A purifier's last stage is a bought porous filter, and it needs a core that holds it and drains it. Take the core's lower end as datum.

There it is butt-welded to a port stub of 13.9 mm outside diameter, with a centring lip 9.9 mm across and 1 mm long. The filter is 36 mm long and weighs 280 g, with four hollow discs at 4.5, 13.5, 22.5 and 31.5 mm from its lower end. Its hub is 18 mm outside and fits the core only at two 14 mm weld lips, one at each end; between them the hub is 15.5 mm inside. The lowest disc begins 1.5 mm above the filter's lower end and must clear a boss that reaches up to 6 mm.

A plate lies 51 mm above the datum. Gas flows inward through the discs and leaves by a 4.6 mm port, at up to 120 standard l/min. None may bypass the filter. Activation reaches 370 °C. We build 1,000 a year.

No gas may reach the outlet except through the discs, so the core is a tube closed at its top. I turn it from 316L, which welds to the port and filter and stands the activation.

It is 13.9 mm outside with a 10 mm bore, matching the stub and its centring lip. A shoulder 18 mm across sets the filter's lower end at 10 mm, which puts the lowest disc 5.5 mm above the boss. The shoulder equals the hub's diameter, so the lower weld joins two flush edges. The core ends at 49 mm, 3 mm past the hub for the upper weld and 2 mm under the plate.

Four 3 mm holes drain each disc. They total 28 mm² per disc, more than the port's 16.6 mm², so they do not throttle the flow. I drill them before the bore, so that boring removes their inner burrs. The blind end keeps 3 mm of metal.

CAD program (CadQuery, mm):

```python
"""Filter stem. Blind at the top; four cross holes drain each filter disc."""

from math import radians, tan
import cadquery as cq

WELD_PLAY = 0.1  # in seats that are welded
EDGE = 0.5  # chamfers
DISCS = 4
DISC_PITCH = 9
HUB_D = 18
HUB_BORE = 14
STACK_H = DISCS * DISC_PITCH
DISC_LEVELS = [(i + 0.5) * DISC_PITCH for i in range(DISCS)]
STEM_D, STEM_BORE = HUB_BORE - WELD_PLAY, 10
SHOULDER_Z, SHOULDER_H = 10, 2
STEM_L = SHOULDER_Z + STACK_H + 3
STEM_DEPTH, DRILL_POINT = STEM_L - 3, 140
CROSS_D = 3


def steps(*rows):
    """Half section of a turned piece, from (diameter, z) corners."""
    return [(d / 2, z) for d, z in rows]


point = STEM_BORE / 2 / tan(radians(DRILL_POINT / 2))
stem = (
    cq.Workplane("XZ")
    .polyline(steps((STEM_BORE, 0), (STEM_D, 0), (STEM_D, SHOULDER_Z - SHOULDER_H), (HUB_D, SHOULDER_Z - SHOULDER_H),
                    (HUB_D, SHOULDER_Z), (STEM_D, SHOULDER_Z), (STEM_D, STEM_L - EDGE), (STEM_D - 2 * EDGE, STEM_L),
                    (0, STEM_L), (0, STEM_DEPTH), (STEM_BORE, STEM_DEPTH - point)))
    .close()
    .revolve(360, (0, 0, 0), (0, 1, 0))
)
for plane in ("XZ", "YZ"):
    stem = stem.cut(
        cq.Workplane(plane)
        .pushPoints([(0, SHOULDER_Z + z) for z in DISC_LEVELS])
        .circle(CROSS_D / 2)
        .extrude(HUB_D, both=True)
    )

result = stem
```
